In a fused switch panel, the handle's Ø30 shaft must charge a spring crank when turned clockwise and release a closing latch when turned back 12° past its start, where it must leave the crank free to return. Design the piece that does this on the shaft, with angles anticlockwise from the right as seen from the front: it pushes a Ø12 crank pin at radius 34 mm from 275° to 211°, stops 2° later on a Ø40 rubber buffer at radius 72 mm, 67°, and on the way back pushes a Ø4 latch peg at radius 62.5 mm, 278°, outward by 2.5 mm before it meets a Ø12 stop post at radius 57.5 mm, 310°. The hand gives up to 110 N m, other plates leave 5.7 mm of depth and turn close in front, the room is dusty, and 600 a year are needed.

Pushing, stopping and unlatching happen in one plane, so this is a flat plate of 5 mm S355, cut by laser and welded to the shaft.

An open notch takes the crank pin. Its closed end pushes the pin clockwise; 110 N m at 34 mm is 3.2 kN, or 54 MPa on 12 x 5 mm. On the way back the notch simply leaves the pin, which stays latched.

The latch's cam has a radius of 63 mm, and the rim beside it 60 mm. The peg's inner side is at 60.5 mm, so the rim passes under it and only the cam lifts it. By then the notch's end is past the pin's rest, so the crank can fly back.

Nothing in this plate keeps the driver there, though. Turned clockwise again with the switch closed, it puts the notch's end in the pin's way, and a hand of 110 N m can hold the crank against its spring's 39 N m: the switch then can't trip. Even 1° would stop the switch short of the closing latch, which has 0.3° to spare, and the next charging stroke would then close the switch at the hand's pace.

So I ask the closing latch's designer for a catch, 5 mm thick, in this plate's plane. That latch rides lifted on the switch's closing plate from when the switch closes until it is open again, so it can tip the catch in for just that time. The catch's nose then reaches in to radius 60 mm and meets the cam's front edge at 266°. That stops the driver 1° before it is back at its start, with the notch's end still past the pin's rest. With the latch down, the nose stands outside 64 mm and lets the cam pass. The catch needs a stop of its own, so that the hand can't press it further in: 110 N m at 61.5 mm is 1.8 kN, or 120 MPa on 3 x 5 mm of the cam's edge. Without this catch the switch must not go into service.

A round-ended arm, 16 mm wide, lands on the buffer. The heel of the 60 mm rim, at 292°, meets the stop post after 12°.

A 2.5 mm chamfer takes the weld, dressed flush because the next plate turns just ahead.

The model, in FreeCAD:

```python
"""Charging driver. Welded on the handle's shaft. Clockwise it pushes the crank pin, until its arm meets the buffer. Its cam lifts the closing latch
only when it has come back out of the crank's way, so the switch closes with the crank free to return. Turned clockwise again, it would bar the crank:
a catch that the closing latch tips in must meet the cam's front edge and prevent this."""

import math
import FreeCAD as App
import Part
from FreeCAD import Vector

LARGE_BUSH = (30, 34, 40)
PIN_D = 12
PIN_SLOT = 12.8
BUFFER = (40, 16, 25)
BUFFER_R = 72
BUFFER_AT = 67
CRANK_R = 34
CHEEK_T = 5
CHARGE = 64
OVERCHARGE = 2
CHARGING_AT = 275  # where the crank pin rests; latched, it stands CHARGE degrees clockwise of this, and its spring turns the crank back with 39 N m
DRIVER_R, DRIVER_CAM_R, DRIVER_CAM, DRIVER_HEEL = 60, 63, (265, 268, 277), 292  # the cam's front edge, the end of its dwell, the foot of its ramp
DRIVER_ARM = 49
DRIVER_ARM_R = 8
DRIVER_BACK = (48, 312)
DRIVER_WELD = 2.5
OPENING_HUB = (24, 28)


def polar(r, angle, about=Vector(0, 0, 0)):
    return about + Vector(r * math.cos(math.radians(angle)), r * math.sin(math.radians(angle)), 0)


def corner_angle(a, b, opposite):
    return math.degrees(math.acos((a * a + b * b - opposite * opposite) / (2 * a * b)))


def arc(r, angles, about=Vector(0, 0, 0)):
    start, middle, end = (polar(r, a, about) for a in (angles[0], sum(angles) / 2, angles[1]))
    return Part.Arc(start, middle, end).toShape()


def plate(edges):
    return Part.Face(Part.Wire(edges)).extrude(Vector(0, 0, CHEEK_T))


def lost_motion(r, angles, d, w):
    """An arc slot w wide about the origin, whose ends a pin of diameter d meets at these angles."""
    play = math.degrees((w - d) / 2 / r)
    a, b = angles[0] + play, angles[1] - play
    return plate([
        arc(r + w / 2, (a, b)),
        arc(w / 2, (b, b + 180), polar(r, b)),
        arc(r - w / 2, (b, a)),
        arc(w / 2, (a + 180, a + 360), polar(r, a)),
    ])


front, dwell, foot = DRIVER_CAM
stop = BUFFER_AT + corner_angle(DRIVER_ARM, BUFFER_R, BUFFER[0] / 2 + DRIVER_ARM_R) + CHARGE + OVERCHARGE
hub_r = OPENING_HUB[0]
back_r, back = DRIVER_BACK
root = math.degrees(math.asin(DRIVER_ARM_R / hub_r))  # half the arm's width, seen on the hub
arm_end = polar(DRIVER_ARM, stop)

cam = Part.makePolygon([polar(hub_r, front), polar(DRIVER_CAM_R, front), polar(DRIVER_CAM_R, dwell), polar(DRIVER_R, foot)])
driver = plate([
    *cam.Edges,
    arc(DRIVER_R, (foot, DRIVER_HEEL)),
    Part.makeLine(polar(DRIVER_R, DRIVER_HEEL), polar(back_r, DRIVER_HEEL)),
    arc(back_r, (DRIVER_HEEL, back)),
    Part.makeLine(polar(back_r, back), polar(hub_r, back)),
    arc(hub_r, (back - 360, stop - root)),
    Part.makeLine(polar(hub_r, stop - root), polar(DRIVER_ARM_R, stop - 90, arm_end)),
    arc(DRIVER_ARM_R, (stop - 90, stop + 90), arm_end),
    Part.makeLine(polar(DRIVER_ARM_R, stop + 90, arm_end), polar(hub_r, stop + root)),
    arc(hub_r, (stop + root, front)),
])
driver = driver.cut(Part.makeCylinder(LARGE_BUSH[0] / 2, CHEEK_T))
driver = driver.cut(lost_motion(CRANK_R, (CHARGING_AT - CHARGE, CHARGING_AT), PIN_D, PIN_SLOT))
bore_edge = [e for e in driver.Edges if isinstance(e.Curve, Part.Circle)
             and abs(e.Curve.Radius - LARGE_BUSH[0] / 2) < 1e-6 and abs(e.Curve.Center.z - CHEEK_T) < 1e-6]
driver = driver.makeChamfer(DRIVER_WELD, bore_edge)  # the weld fills it, and is dressed flush

result = driver
Part.show(result)
```
